- The middle piece of a robot wrist's universal joint, with both axes meeting at its centre (the datum).
- Tilt axis z: it turns ±20° in a fork with a 24.6 mm gap, on a fixed 10 mm axle. The fork's root is at x = −17, and a 13 mm screw-like head there stands up to x = −15.5.
- Bend axis y: the palm's two cheeks, with inner faces at y = ±16, turn ±35° on 5 mm shoulder screws with M4 threads 8 mm long.
- Load: about 90 N along x, from two wrist actuators and the hand's weight, and 1.6 N m about x.
- Indoors, greased at assembly, no maintenance planned.
- Yearly need: 50.

Because both axes meet in the middle, the axle bore and the two screw threads compete for the same space. I use a plain sintered PA12 block, 20 × 31.2 × 22 mm.

Along z it is reamed through at 12 mm for two flanged plastic bushes. With their 1 mm flanges it measures 24 mm and has 0.6 mm of play in the fork. The bushes are 7 mm long and 17 mm apart between centres. Each takes 45 N along x and 1600 / 17 = 94 N across, together 104 N, or 1.5 MPa over 10 × 7 mm.

Along y, each end takes an 8 mm M4 insert. It ends 7.6 mm from the centre, 1.6 mm short of the bore, so the screws can't touch the axle. The 31.2 mm length leaves 0.4 mm to each cheek.

The 20 mm depth leaves 4 mm of wall beside the bore. At 20° of tilt a square corner would reach 14.7 mm back, clear of the fork's root; rounded and chamfered edges add to that.

CAD program (CadQuery, mm):

```python
"""Wrist cross."""

import cadquery as cq

LEAD = 0.5  # lead-in chamfer
WRIST_AXLE = (10, 6, 32, 12)
PIVOT_BUSH = (12, WRIST_AXLE[0], 7, 18, 1)
CROSS = (20, 31.2, 22)

cross = (
    cq.Workplane("XY")
    .box(*CROSS)
    .edges("|Y")
    .fillet(2)
    .faces("<Y or >Y")
    .edges()
    .chamfer(1)
)

# pivot bush bore
cross = (
    cross.faces(">Z")
    .workplane(origin=(0, 0, 0))
    .hole(PIVOT_BUSH[0])
    .faces("<Z or >Z")
    .edges("%CIRCLE")
    .chamfer(LEAD)
)

# insert seats
cross = (
    cross.faces(">Y")
    .workplane(origin=(0, 0, 0))
    .hole(4 + 1)
    .faces("<Y or >Y")
    .edges("%CIRCLE")
    .edges(cq.selectors.RadiusNthSelector(-1))
    .chamfer(0.3)
)

result = cross
```
